- Job: join two pairs of plates in a robot's hip. One pair turns about an upright axis, the other about a level one.
- Datum: the block's centre, x along the leg.
- Level plates: 32 wide, seated 23.16 above and below. Each has two 2.9 mm screws at y = 9 and -9 and two 2.5 x 10 steel dowels at y = 13 and -13, all at x = 0.
- Upright plates: 38 tall, seated 23.16 to either side. Screws at z = 9 and -9, dowels at z = 15 and -15.
- All four plates are 3.04 thick. Either pair may pass 4.4 N m.
- A 5 mm lead runs through along x.
- Room: the thigh turns 7.6 outward of the centre. At full swing, whatever lies more than 17 to either side passes between body plates 40.4 apart.
- We need 30 a year.

Four seats at right angles with a hole through the middle make an awkward block to mill, and 30 a year do not pay for a mould. It is sintered in nylon, lying flat.

The section is a cross: 32 mm wide where it reaches the level plates, 38 mm tall where it reaches the upright ones. The missing corners let the sides, 19 mm above and below the centre, pass between the body plates with 1.2 mm to spare. It is 10 mm thick, which leaves 2.6 mm to the thigh.

The dowels carry the torque. The closer pair is 26 mm apart: 4.4 N m / 26 mm = 169 N on each. Over the 7 mm that sits in the nylon, that is about 10 MPa on average. Printed holes are too rough for this, so they are drilled and reamed in a jig, 0.03 mm under the pin's size.

A 24 mm square window passes the lead with room to move.

CAD program (FreeCAD, mm):

```python
"""Hip block."""

import FreeCAD as App
import Part
from FreeCAD import Vector

PILOT = 2.3
PIN_GRIP = 0.03
FORK = 26.2  # from the middle to a fork's outer faces
PLATE_T = 3.04
SWING_W = 32
LIFT_W = 38
BLOCK_T = 10
BLOCK_PITCH = 18
BLOCK_WINDOW = 24
DOWEL = (2.5, 10)
SWING_DOWELS = 26
LIFT_DOWELS = 30


def both(size):
    return -size / 2, size / 2


def block(x, y, z):
    """A box centred on the origin."""
    return Part.makeBox(x, y, z, Vector(-x / 2, -y / 2, -z / 2))


def bore(d, z0, z1, at=((0, 0),)):
    """Upright cylinders from z0 to z1."""
    return [Part.makeCylinder(d / 2, abs(z1 - z0), Vector(x, y, min(z0, z1))) for x, y in at]


def cross_bore(d, y0, y1, at):
    """Holes along y, at (x, z)."""
    return [
        Part.makeCylinder(d / 2, abs(y1 - y0), Vector(x, min(y0, y1), z), Vector(0, 1, 0))
        for x, z in at
    ]


BLOCK_REACH, DOWEL_DEEP = FORK - PLATE_T, DOWEL[1] - PLATE_T + 0.5


def make_hip_block():
    """A cross that carries the four hip plates; its corners are cut away to pass between the body plates."""
    hip = block(BLOCK_T, SWING_W, 2 * BLOCK_REACH)
    hip = hip.fuse(block(BLOCK_T, 2 * BLOCK_REACH, LIFT_W)).removeSplitter()

    window = block(2 * BLOCK_T, BLOCK_WINDOW, BLOCK_WINDOW)
    corners = [e for e in window.Edges if abs(e.CenterOfMass.x) < 0.01 and e.BoundBox.XLength > BLOCK_T]
    cuts = [window.makeFillet(5, corners)]

    for side in (1, -1):
        face, deep = side * BLOCK_REACH, side * (BLOCK_REACH - DOWEL_DEEP)
        cuts += bore(PILOT, face, 0, [(0, y) for y in both(BLOCK_PITCH)])
        cuts += cross_bore(PILOT, face, 0, [(0, z) for z in both(BLOCK_PITCH)])
        cuts += bore(DOWEL[0] - PIN_GRIP, face, deep, [(0, y) for y in both(SWING_DOWELS)])
        cuts += cross_bore(DOWEL[0] - PIN_GRIP, face, deep, [(0, z) for z in both(LIFT_DOWELS)])

    for tool in cuts:
        hip = hip.cut(tool)
    return hip


result = make_hip_block()
Part.show(result)
```
